- First gear of a servo's reduction, on the motor's shaft. Datum: the motor's front boss, z along the shaft.
- Shaft: 1.5 mm, with a flat 0.55 from its axis, from z = 0.2 to its end at z = 2.0.
- Mating wheel: steel, 50 teeth, module 0.3, 20 degrees, profile shift -0.4, its teeth thinned by 0.03. It lies from z = 0.9 to 1.9, at 9.0 mm centres. Ratio 5:1, with 0.05 of backlash in the mesh.
- Room: a plastic hood, 4.5 mm across inside, closed at z = 2.2.
- Torque: 11.9 mN m at stall, for seconds; 3.1 mN m lasting.
- Speed: 26,200 rpm, reversing all the time.
- Greased, in a closed gearbox.
- 20,000 a year.

The ratio asks for 10 teeth. At stall they carry 11.9 / 1.5 = 7.9 N on a 1 mm face, light enough for brass, which cuts cleanly at module 0.3 and runs well on the steel wheel. The piece is turned from bar, broached and hobbed.

Ten plain teeth would be undercut. A profile shift of +0.4 prevents nearly all of that and matches the wheel's -0.4, so the centres stay at 9.0. The tips are cut back by 0.1 of the module, to keep them from running to a point. They measure 3.78 mm across, which clears the hood by 0.36 all round.

The hole copies the shaft's flat, so torque does not depend on the press fit. Its round part is 0.005 under the shaft. About 0.5 mm of brass remains under the teeth. At 1.8 long the pinion covers the whole flat, overlaps the wheel at both ends and stays 0.2 below the hood.

CAD program (FreeCAD, mm):

```python
"""Motor pinion. Its z = 0 is the end towards the motor, 0.2 above the front boss."""

import FreeCAD as App
import Part
from FreeCAD import Vector
from math import acos, cos, degrees, pi, radians, sin, tan

STEEL_PRESS = 0.005


class Gear:
    """A spur gear with 20 degree involute teeth."""

    def __init__(self, module, teeth, shift, backlash, topping):
        self.module = module
        self.teeth = teeth
        self.shift = shift
        self.backlash = backlash
        self.topping = topping

    @property
    def pitch_r(self):
        return self.module * self.teeth / 2

    @property
    def tip_r(self):
        return self.pitch_r + self.module * (1 + self.shift - self.topping)

    @property
    def root_r(self):
        return self.pitch_r - self.module * (1.25 - self.shift)

    @property
    def foot_r(self):
        """Where the root's rounding meets the flank."""
        return max(self.pitch_r * cos(PRESSURE), self.root_r + 0.3 * self.module)

    def half_angle(self, r):
        """Degrees from the middle of a tooth to its flank at radius r."""
        thick = self.module * (pi / 2 + 2 * self.shift * tan(PRESSURE)) - self.backlash
        roll = acos(min(1, self.pitch_r * cos(PRESSURE) / r))
        return degrees(thick / (2 * self.pitch_r) + tan(PRESSURE) - PRESSURE - tan(roll) + roll)


PRESSURE, SHIFT, TOPPING = radians(20), 0.4, 0.1  # topping leaves the pinions' tips a land of 0.4 x the module
PINION_THINNING = 0.02
MOTOR_PINION = Gear(0.3, 10, SHIFT, PINION_THINNING, TOPPING)
MOTOR_PINION_L = 1.8
MOTOR_SHAFT_D = 1.5
MOTOR_FLAT = 0.55


def polar(r, angle):
    return Vector(r * cos(radians(angle)), r * sin(radians(angle)), 0)


def gear_outline(gear):
    """All teeth, the first on +x."""
    tip_r, pitch = gear.tip_r, 360 / gear.teeth
    radii = [gear.foot_r + (tip_r - gear.foot_r) * share for share in (0, 0.45, 1)]
    rising = [polar(r, -gear.half_angle(r)) for r in radii]
    falling = [polar(r, gear.half_angle(r)) for r in reversed(radii)]
    tooth = [
        Part.Arc(*rising).toShape(),
        Part.Arc(rising[-1], polar(tip_r, 0), falling[0]).toShape(),
        Part.Arc(*falling).toShape(),
        Part.Arc(falling[-1], polar(gear.root_r, pitch / 2), polar(gear.foot_r, pitch - gear.half_angle(gear.foot_r))).toShape(),
    ]
    edges = [edge.rotated(Vector(0, 0, 0), Vector(0, 0, 1), k * pitch) for k in range(gear.teeth) for edge in tooth]
    return Part.Face(Part.Wire(edges))


def flatted(d, flat):
    """A circle with a flat on +x."""
    angle = degrees(acos(flat / (d / 2)))
    start, end = polar(d / 2, angle), polar(d / 2, -angle)
    arc = Part.Arc(start, polar(d / 2, 180), end).toShape()
    return Part.Face(Part.Wire([arc, Part.LineSegment(end, start).toShape()]))


pinion = gear_outline(MOTOR_PINION).extrude(Vector(0, 0, MOTOR_PINION_L))
bore = flatted(MOTOR_SHAFT_D - STEEL_PRESS, MOTOR_FLAT).extrude(Vector(0, 0, MOTOR_PINION_L))

result = pinion.cut(bore)
Part.show(result)
```
